A lamp's arm has four outer pivots, each with one cross-piece between two steel plates; that makes 80,000 a year. The plates are 2 mm thick with 6 mm punched holes, and their inner faces must be held 8 mm either side of the middle.

From each side a shoulder screw comes in: M4, thread 6 mm long, shoulder 5.5 mm across and 2 mm long. It has to pull up tight against the cross-piece. Between plate and screw head lie a nylon washer (6 mm bore, 0.8 mm thick), the link (1 mm) and a spring washer that needs exactly 0.7 mm.

At three of the four pivots a spring's hook, 8.5 mm inside, sits round the middle and pulls with up to 200 N. The cross-piece must not turn in the plates.

The length follows from the stack. From the middle, the plate ends at 10 mm. Washer, link and spring washer add 2.5 mm and the screw's shoulder takes 2 mm back, so the ends must stand at 10.5 mm. The piece is 21 mm long, and that length sets the friction of the pivot.

The middle is 16 mm long and 7 mm across. It fits inside the hook and leaves a 0.5 mm shoulder against each plate. The ends are knurled to 6.05 mm and bite in the 6 mm holes, so the screws can be tightened. They stand 0.5 mm proud of the plates and centre the nylon washers.

An M4 thread runs right through. The hook's 200 N over the 16 mm span gives 800 N mm / 30 mm³ = 27 MPa. C10C steel is ample for that and suits cold heading, which wastes little at this number. Drilling, tapping and zinc plating follow.

The part in CadQuery (millimetres):

```python
"""Spacer."""

import cadquery as cq

PLATE_T = 2
PLATE_GAP = 16
PLATE_OUT = PLATE_GAP / 2 + PLATE_T
SPACER_D = 7
SPACER_END = 6.05
SPACER_OUT = PLATE_OUT + 0.5

spacer = (
    cq.Workplane("XY")
    .cylinder(2 * SPACER_OUT, SPACER_END / 2)
    .faces("<Z or >Z")
    .edges()
    .chamfer(0.2)
    .union(cq.Workplane("XY").cylinder(PLATE_GAP, SPACER_D / 2))
    .cut(cq.Workplane("XY").cylinder(2 * SPACER_OUT, 2))  # M4
)

result = spacer
```
